At one end of an outdoor generator's base tank is a dry well where the site's conduits rise from the slab. The electrician reaches them through an opening in the well's upright end wall, 480 mm high and 620 mm wide with 25 mm corner radii. Please design the cover for it.

Measured from the opening's middle, the wall is flat for 296 mm up and down and 405 mm to each side. It has eight tapped M6 holes: four at the corners of a rectangle 508 mm high and 648 mm wide, and one at the middle of each side. Cover and bolt heads together may stand out 14 mm at most.

There is no fuel or pressure behind it. It keeps out splashed rain, animals and hands, and comes off only for work on the conduits, by one person with a spanner. We need 1,200 a year.

With no pressure to hold, a flat sheet is enough. I cut it by laser from 2 mm DC01 and powder-coat it against the weather.

The cover is 536 × 676 mm, so it laps the wall by 28 mm all round. The bolts run down the middle of that lap, 14 mm from the opening and 14 mm from the cover's edge, which leaves their 14.2 mm flanges fully on metal. The eight holes are 7 mm, half a millimetre of play each way for M6.

Bolts stand no more than 324 mm apart and hold every side against the wall, so the edges need no folds. Sheet and 6.6 mm heads stand out 8.6 mm of the 14 allowed.

It weighs 0.536 × 0.676 × 0.002 × 7,850 = 5.7 kg, which one person can hold while starting the bolts. The corners are rounded to 8 mm.

The part in OpenSCAD (millimetres):

```openscad
// Well cover. The origin is over the opening's middle, on the cover's outer face; x points up the wall and z away from it.

$fn = 96;
eps = 0.01;

CLEAR_6 = 7;
WELL_HATCH = [480, 620];  // high and wide, in the tank's end, to the conduit stubs
WELL_LAP = 28;
SKIN = 2;
CORNER_R = 8;

WELL_BOLTS = [
    for (a = [-1, 0, 1], b = [-1, 0, 1])
        if (a != 0 || b != 0)
            [a * (WELL_HATCH[0] + WELL_LAP) / 2, b * (WELL_HATCH[1] + WELL_LAP) / 2]
];


module rounded_rect(w, h, r) {
    offset(r = r)
        square([w - 2 * r, h - 2 * r], center = true);
}


// Holes under the fasteners' heads.
module holes(fasteners, d, depth = 12) {
    for (p = fasteners)
        translate([p[0], p[1], -depth])
            cylinder(d = d, h = depth + eps);
}


difference() {
    translate([0, 0, -SKIN])
        linear_extrude(SKIN)
            rounded_rect(WELL_HATCH[0] + 2 * WELL_LAP, WELL_HATCH[1] + 2 * WELL_LAP, CORNER_R);
    holes(WELL_BOLTS, CLEAR_6);
}
```
